A strain wave gear's thin steel cup is bolted to a joint's output through its hub. The screw heads are too wide for the hub and would press on the cup's flexing floor. This piece goes between them.

Neighbours, measured from the hub's top face:
- Hub: Ø32 outside, bore 16, eight 5.5 holes on Ø24. Outside it the cup's floor is only 0.5 thick, flush with the hub's top, and must stay untouched.
- M5 cap screws, class 12.9, heads Ø8.5 × 5, tightened to about 12 kN each.
- A Ø11.98 shaft passes through the middle.
- The output's centring boss ends 0.5 below the face.
- The next turning part is 15 above.

The joint passes 120 N m. It runs in grease. 4,500 are needed a year, and fitters should not be able to put one in wrongly.

The heads reach 24 / 2 + 8.5 / 2 = 16.25 mm from the axis and the hub ends at 16. A ring of the hub's own diameter, 5 mm thick, lifts them off the floor and spreads their load. With the 5 mm heads on top, 5 mm stays free below the next part.

The ring's flat face ends at 15.5 mm from the axis, so each head overhangs it a little and bears on 30 of its 33 mm². Under each head the pressure is 12,000 N / 30 mm² = 400 MPa. That is above the yield point of mild steel, so the ring is turned from pre-hardened 42CrMo4, which needs no heat treatment afterwards.

The outer edges are rounded 0.5 mm, so no sharp corner sits at the root of the cup's floor. Both faces are alike, so the ring fits either way up. The bore is 12.2: it clears the shaft and leaves 3.1 mm of metal inside the holes.

The model, in build123d:

```python
"""Clamp ring. It is no wider than the flexspline's hub, and its round edge keeps off the diaphragm's root, either way up."""

from dataclasses import dataclass
from math import cos, dist, radians, sin, tan
from build123d import *

PITCH = {2: 0.4, 2.5: 0.45, 3: 0.5, 4: 0.7, 5: 0.8, 6: 1, 10: 1, 12: 1}
CLEAR = {2: 2.4, 2.5: 2.9, 3: 3.4, 4: 4.5, 5: 5.5, 6: 6.6}
HEAD_BORE = {2: 4.2, 2.5: 5, 3: 6, 4: 7.5, 6: 10.5}
DRILL_POINT = 140
LEAD_IN = 0.4
CLOSE = 0.02
WALL = 5
PILOT = 2
SPIGOT_WALL = 6
BAND_T = 1
FLANGE_TOP = 5
LEDGE_T = 5
SEAL_SECTION = 3.5
TUBE_D = 12
TUBE_TOP = 17.5
INNER_BEARING = (12, 18, 4)
FRONT_BEARING = (20, 27, 4)
SHAFT_NOSE_GAP = 0.2  # the rotor shaft seats on its collar, and its nose stands off the 6701's outer ring
WINDING = 3
PLATE_T = 4
RING_LIP = 0.8
POST_H = 20
SPACER_H = 3
BOARD_T = 1.6
CLAMP_BORE = TUBE_D + 0.2
CLAMP_EDGE_R = 0.5
CAP_FLANGE = 1.5
RIM_T = 2


@dataclass(frozen=True)
class Module:
    """One joint size. Z runs from the output seam to the cap, X along the branch."""

    name: str
    d: float
    length: float
    branch_z: float
    branch_x: float
    rim_screws: int
    port_screws: int
    ratio: int
    gear_bolts: int
    rollers: float  # pitch circle of the crossed rollers
    race_t: float
    hub_d: float  # flexspline's hub
    hub_bore: float
    hub_t: float
    hub_foot: float
    clamp_t: float  # clamp ring, where the screws' heads are wider than the hub
    bolt: float  # flexspline screws
    hub_bolts: int
    hub_circle: float
    hub_bolt_l: float
    cup_d: float
    cup_l: float
    teeth_w: float
    cam_d: float  # bore of the wave generator's flexible bearing
    cam_recess: float
    cam_bolt: float
    cam_circle: float
    deck: float  # the circular spline's face for the motor
    gear_bolt_l: float
    iron: float  # underside of the stator's stack
    stator_d: float
    rotor_d: float
    stack: float
    motor_bolt_l: float
    brake_d: float

    bore = property(lambda s: s.d - 2 * WALL)
    branch_d = property(lambda s: s.d - 1)
    band_seat = property(lambda s: s.d - 2 * BAND_T)
    spigot = property(lambda s: s.bore - CLOSE)
    spigot_bore = property(lambda s: s.bore - 2 * SPIGOT_WALL)
    hub_top = property(lambda s: s.hub_foot + s.hub_t)
    hub_seat = property(lambda s: s.hub_top + s.clamp_t)
    flange_floor = property(lambda s: s.hub_seat - s.hub_bolt_l)
    land = property(lambda s: s.bore - 2)
    seal_d = property(lambda s: s.land + 2 * SEAL_SECTION)
    ledge = property(lambda s: FLANGE_TOP + 1)
    ledge_top = property(lambda s: s.ledge + LEDGE_T)
    race_top = property(lambda s: s.ledge_top + s.race_t)
    gear_circle = property(lambda s: s.bore - 8)
    register = property(lambda s: s.bore - 20)
    cam_top = property(lambda s: s.hub_foot + s.cup_l)
    teeth = property(lambda s: s.cam_top - s.teeth_w)
    cam_face = property(lambda s: s.cam_top - s.cam_recess)
    collar = property(lambda s: s.cam_circle + 2 * s.cam_bolt)
    nose = property(lambda s: s.cam_face - PILOT + SHAFT_NOSE_GAP)
    inner_bearing = property(lambda s: s.cam_face - PILOT - INNER_BEARING[2])
    boss_top = property(lambda s: s.iron - 1)
    front_bearing = property(lambda s: s.boss_top - FRONT_BEARING[2])
    floor = property(lambda s: s.iron - WINDING - 0.5)
    rear_bearing = property(lambda s: s.iron + s.stack + 2)
    plate = property(lambda s: s.rear_bearing + 3)
    plate_seat = property(lambda s: s.stator_d + 1)
    plate_top = property(lambda s: s.plate + PLATE_T)
    bush = property(lambda s: s.plate_top + TUBE_TOP + RING_LIP)
    board = property(lambda s: s.plate_top + POST_H)
    heat_plate = property(lambda s: s.board + BOARD_T + SPACER_H)
    rim = property(lambda s: s.length - RIM_T - CAP_FLANGE)
    port = property(lambda s: Pos(s.branch_x, 0, s.branch_z) * Rot(0, 90, 0))


LARGE = Module("Large", d=86, length=112, branch_z=64, branch_x=53, rim_screws=4, port_screws=18, ratio=120, gear_bolts=16, rollers=56, race_t=10,
               hub_d=32, hub_bore=16, hub_t=3, hub_foot=15, clamp_t=5, bolt=5, hub_bolts=8, hub_circle=24, hub_bolt_l=25,
               cup_d=50.5, cup_l=29, teeth_w=8, cam_d=35.6, cam_recess=3, cam_bolt=3, cam_circle=26,
               deck=42, gear_bolt_l=30, iron=51, stator_d=60, rotor_d=37, stack=14, motor_bolt_l=40, brake_d=48)
FLIP = Rot(180, 0, 0)


def polar(r, angle):
    return (r * cos(radians(angle)), r * sin(radians(angle)))


def circle_of(d, count, start=0):
    return [polar(d / 2, start + 360 * k / count) for k in range(count)]


def corners(profile):
    """(radius, z) of a section given as (diameter, z) or (diameter, z, chamfer)."""
    points, out = [(p[0] / 2, p[1]) for p in profile], []
    for k, here in enumerate(points):
        if len(profile[k]) == 2:
            out.append(here)
            continue
        for other in (points[k - 1], points[(k + 1) % len(points)]):
            out.append(tuple(a + (b - a) * profile[k][2] / dist(here, other) for a, b in zip(here, other)))
    return out


def ring(bore, d, z0, z1, edge=0):
    broken = (edge,) if edge else ()
    return [(bore, z0), (d, z0, *broken), (d, z1, *broken), (bore, z1)]


def round_body(profile):
    with BuildPart() as body:
        with BuildSketch(Plane.XZ):
            Polygon(*corners(profile), align=None)
        revolve(axis=Axis.Z)
    return body.part


def turned(profile, mode=Mode.ADD, at=Pos()):
    add(at * round_body(profile), mode=mode)


@dataclass
class Holes:
    """Like holes at (x, y), entered at z; way is -1 downward, 1 upward."""

    at: list
    z: float
    way: int
    d: float
    depth: float
    through: bool = True
    tap: bool = False
    ream: bool = False
    head: tuple = ()  # counterbore: diameter, depth
    sink: float = 0  # countersink diameter

    core = property(lambda h: h.d - PITCH[h.d] if h.tap else round(h.d - 0.2, 1) if h.ream else h.d)
    drilled = property(lambda h: h.depth if h.through else h.depth + (3 * PITCH[h.d] if h.tap else 0.8 if h.ream else 0))

    def section(self):
        mouth = [(self.head[0], 0), self.head, (self.d, self.head[1])] if self.head else [(self.d, 0)]
        if self.sink:
            mouth = [(self.sink, 0), (self.d, (self.sink - self.d) / 2)]
        end = [(self.core, self.depth), (self.core, self.drilled)] if self.drilled > self.depth else []
        point = 0 if self.through else self.core / 2 / tan(radians(DRILL_POINT / 2))
        return [(d, self.z + self.way * deep) for d, deep in [(0, 0), *mouth, (self.d, self.depth), *end, (0, self.drilled + point)]]

    def seats(self, frame=Pos()):
        """Where the screws' heads bear."""
        z = self.z + self.way * (self.head[1] if self.head else 0)
        return [frame * Pos(x, y, z) * (FLIP if self.way > 0 else Pos()) for x, y in self.at]


def drill(*patterns, frames=(Pos(),)):
    for holes in patterns:
        bit = round_body(holes.section())
        with Locations(*[frame * Pos(x, y) for frame in frames for x, y in holes.at]):
            add(bit, mode=Mode.SUBTRACT)


def for_screws(at, z, way, size, depth, head=0):
    return Holes(at, z, way, CLEAR[size], depth, head=(HEAD_BORE[size], head) if head else ())


def hub_bolts(s):
    return circle_of(s.hub_circle, s.hub_bolts)


CLAMP_HOLES = for_screws(hub_bolts(LARGE), LARGE.clamp_t, -1, LARGE.bolt, LARGE.clamp_t)


def point(frame, x=0, y=0, z=0):
    return [round(v, 3) for v in (frame * Pos(x, y, z)).position]


with BuildPart() as clamp:
    turned(ring(CLAMP_BORE, LARGE.hub_d, 0, LARGE.clamp_t))
    chamfer(clamp.edges().filter_by(GeomType.CIRCLE).group_by(SortBy.RADIUS)[0], LEAD_IN)
    fillet(clamp.edges().filter_by(GeomType.CIRCLE).group_by(SortBy.RADIUS)[-1], CLAMP_EDGE_R)
    drill(CLAMP_HOLES)

result = clamp.part
```
